The 10 L chemical tank of a spraying drone drains through its floor, and it needs a leak-tight threaded outlet there. The tank is polyethylene (HDPE) with a 3 mm wall; its flat floor has a 24 mm hole and lies 96 mm above the ground. A bought elbow screws in from below with 12 mm of G1/4 thread, seals by an O-ring of 16.2 mm outside diameter against a flat face, and hangs 28 mm lower, where it should keep at least 40 mm from the ground. The hose tugs at it in flight and during service. 200 a year.

The tank's own wall would hold only 3 / 1.337, about two turns of G1/4. This boss gives 14 mm, more than ten turns, and takes the elbow's full 12 mm.

It must become one with the tank, so it is HDPE too and is spin-welded on. Being round, it is turned, tapped and parted from rod in one set-up, which suits 200 a year.

The top is 48 mm across, for a weld ring of π/4 × (48² − 23.8²) = 1,365 mm² that resists the hose's tug. A 23.8 mm spigot enters the 24 mm hole and centres the boss while it spins; it is as long as the wall is thick, so it ends flush inside and the tank can drain.

Below the floor it is 11 mm high and tapers to a flat face of 32 mm, ample for the O-ring. With the elbow that leaves 57 mm to the ground.

CAD program (build123d, mm):

```python
"""Sump. Spin-welded under the tank's floor, which lies at z = 0."""

from build123d import *

TANK_WALL = 3
SUMP_D, SUMP_H, SUMP_SPIGOT, SPIGOT_PLAY = (48, 32), 11, 24, 0.2
G14 = 13.16


def turned(*outline):
    """A lathe profile of (radius, height) corners, for revolve about z."""
    with BuildSketch(Plane.XZ) as profile:
        Polygon(*outline, align=None)
    return profile.sketch


with BuildPart() as sump:
    revolve(turned((G14 / 2, -SUMP_H), (SUMP_D[1] / 2, -SUMP_H), (SUMP_D[0] / 2, -1), (SUMP_D[0] / 2, 0), ((SUMP_SPIGOT - SPIGOT_PLAY) / 2, 0), ((SUMP_SPIGOT - SPIGOT_PLAY) / 2, TANK_WALL), (G14 / 2, TANK_WALL)), Axis.Z)

result = sump.part
```
